- Operator's panel of a switch: guides two buttons and shows three flags. 2000 a year.
- Datum: x from its middle, y forward from the casing's face, z up from the feet.
- It shows through a cover window, 102 × 88, centred at z 186; the cover's rear face is at y 112.
- Buttons: 28 mm, with 8 mm stems, at x ±25, z 166. They travel 8.5 and must stop at y 98; up to 50 N.
- Flags: curved faces reaching y 108, read at x 0 and ±25, z 207.
- Steel frame: M4 threads at x ±17, z 126 and 246, faces at y 103.
- The handle's slot beside it spans x 69 to 89 and z 19 to 271.5. Above z 150 its side walls end at y 79; below, at y 101.
- A finger in that slot must not reach the 250 V switches at x 44 to 65, above z 155, whose tabs reach y 48.
- A padlockable button cover may be added.

Panel, button guides and finger guard are one injection moulding in flame-retardant polycarbonate, which also insulates the operator from the steel behind.

The plate is 110 × 100 mm, so it laps the window by 4 mm at the sides and 6 at top and bottom. Its face is at y 111.8, just behind the cover. At 2.5 mm thick it still clears the flags by 1.3.

Each button runs in a well of 28.7 mm, and its stem in an 8.3 mm hole through the floor. Guided at both places, it can't tilt far. The floor, at y 98, is also its stop.

The frame's faces lie further back, so four stepped ears reach them.

A wing passes round the slot's side wall and shuts the slot from behind above z 150. Below that the walls are shallow, and a finger could reach up to the switches. A shelf at z 150 therefore runs back to y 34, 14 mm past their tabs. Six 3.5 mm holes take the padlockable cover.

The part in CadQuery (millimetres):

```python
"""Control plate. About x = 0. Two wells guide the buttons; the flags pass behind the three windows.
Here y runs to the rear, so the brief's y 98 is -98. SLOT_X and MID are counted from the middle of the whole switch."""

import cadquery as cq

BOTH, DRAFT = (-1, 1), 0.5
POLE_PITCH = 115
POLES = [(k - 1.5) * POLE_PITCH for k in range(4)]  # N, L1, L2, L3
MID = POLES[2]  # middle of the front cover and the mechanism
SKIN = 3
ROOT_R = 0.8
WALL_R = 1.2
SLOT_X = 136.5
SLOT_W = 20
SLOT_STEP = 150
SLOT_TOP = 271.5
SLOT_BACK = -79
PANEL_Z, PANEL_W, PANEL_H, PANEL_FACE = 186, 102, 88, -111.8
PANEL_SCREWS, PANEL_SEAT = [(u, z) for u in (-17, 17) for z in (126, 246)], -103
BUTTON_U = 25
BUTTON_Z = 166
BUTTON_D = 28
BUTTON_FLOOR = -98
WINDOW_Z = 207
GUARD_U, GUARD_BACK, GUARD_T = 44, -34, 2.5  # shelf of the control plate under the auxiliary switches
SEAL_HOLES = [(s * u, z) for s in BOTH for u, z in ((34, 192), (35, 186.5))] + [(0, 160), (0, 151)]  # for a lockable button cover
PIN_D = 8


def facing(x, z, start, end):
    """A workplane centred on (x, z) of the front view, at y = start and facing y = end."""
    return cq.Workplane(cq.Plane((x, start, z), (1, 0, 0), (0, 1 if end > start else -1, 0)))


def block(x0, x1, z0, z1, start, end, draft, radius=0):
    """A drafted block along y, with rounded corners if a radius is given."""
    outline = cq.Sketch().rect(x1 - x0, z1 - z0)
    if radius:
        outline = outline.vertices().fillet(radius)
    plane = facing((x0 + x1) / 2, (z0 + z1) / 2, start, end)
    return plane.placeSketch(outline).extrude(abs(end - start), taper=draft)


def boss(x, z, diameter, start, end, draft):
    """A drafted round boss along y."""
    return facing(x, z, start, end).circle(diameter / 2).extrude(abs(end - start), taper=draft)


back, wells = PANEL_FACE + 2.5, [(s * BUTTON_U, BUTTON_Z) for s in BOTH]
edge = PANEL_W / 2 + 4
half_high = PANEL_H / 2 + 6

plate = block(-edge, edge, PANEL_Z - half_high, PANEL_Z + half_high, back, PANEL_FACE, 1, 4)
for u, z in wells:
    plate = plate.union(boss(u, z, BUTTON_D + 5, back, BUTTON_FLOOR + 2, 1))
plate = plate.edges().filter(lambda e: e.IsClosed() and abs(e.Center().y - back) < 0.01).fillet(ROOT_R)

for u, z in PANEL_SCREWS:  # stepped ears
    up = 1 if z > PANEL_Z else -1
    plate = plate.union(block(u - 6, u + 6, *sorted((z - up * 10.5, z - up * 7)), PANEL_FACE + 1, PANEL_SEAT - 1, 1))
    plate = plate.union(block(u - 6, u + 6, *sorted((z - up * 9, z + up * 6)), PANEL_SEAT - 2.5, PANEL_SEAT, 1, 1))

# a wing that shuts the slot behind the handle, and a shelf that keeps a finger in the slot from the switches' tabs
wing = (
    cq.Workplane("XZ", origin=(edge - 0.2 + SKIN / 2, PANEL_FACE, (SLOT_STEP + 216) / 2))
    .rect(SKIN, 216 - SLOT_STEP)
    .workplane(offset=PANEL_FACE - (SLOT_BACK + 2.8))
    .center(1.9, 0)
    .rect(SKIN, 216 - SLOT_STEP + 1.2)
    .loft()
)
plate = plate.union(wing)
plate = plate.union(
    block(edge + 2.2, SLOT_X - MID + SLOT_W / 2 + SKIN, SLOT_STEP, SLOT_TOP + SKIN, SLOT_BACK + 2.8, SLOT_BACK + 0.3, 1)
)
plate = plate.edges(
    cq.selectors.NearestToPointSelector((edge, back, PANEL_Z))
    + cq.selectors.NearestToPointSelector((edge + 4.5, SLOT_BACK + 0.3, PANEL_Z))
).fillet(WALL_R)
for left, right, root in (
    (GUARD_U, edge + 2.8, back),
    (edge + 1.7, SLOT_X - MID + SLOT_W / 2, SLOT_BACK + 2.8),
):
    plate = plate.union(block(left, right, SLOT_STEP + 0.2, SLOT_STEP + 0.2 + GUARD_T, root, GUARD_BACK, DRAFT))

for u, z in wells:
    plate = plate.cut(boss(u, z, BUTTON_D + 0.7, PANEL_FACE, BUTTON_FLOOR, DRAFT))
plate = plate.edges().filter(lambda e: abs(e.Center().y - BUTTON_FLOOR) < 0.01).fillet(0.5)

for u, wide, high, radius in ((-BUTTON_U, 20, 16, 7.5), (BUTTON_U, 20, 16, 7.5), (0, 15, 12, 5.5)):
    plate = plate.cut(
        block(u - wide / 2, u + wide / 2, WINDOW_Z - high / 2, WINDOW_Z + high / 2, PANEL_FACE, back, 1, radius)
    )

for places, diameter in ((SEAL_HOLES, 3.5), (wells, PIN_D + 0.3), (PANEL_SCREWS, 4.5)):
    plate = plate.cut(
        cq.Workplane("XZ", origin=(0, PANEL_FACE, 0))
        .pushPoints(places)
        .circle(diameter / 2)
        .extrude(PANEL_FACE - (BUTTON_FLOOR + 2))
    )

result = plate
```
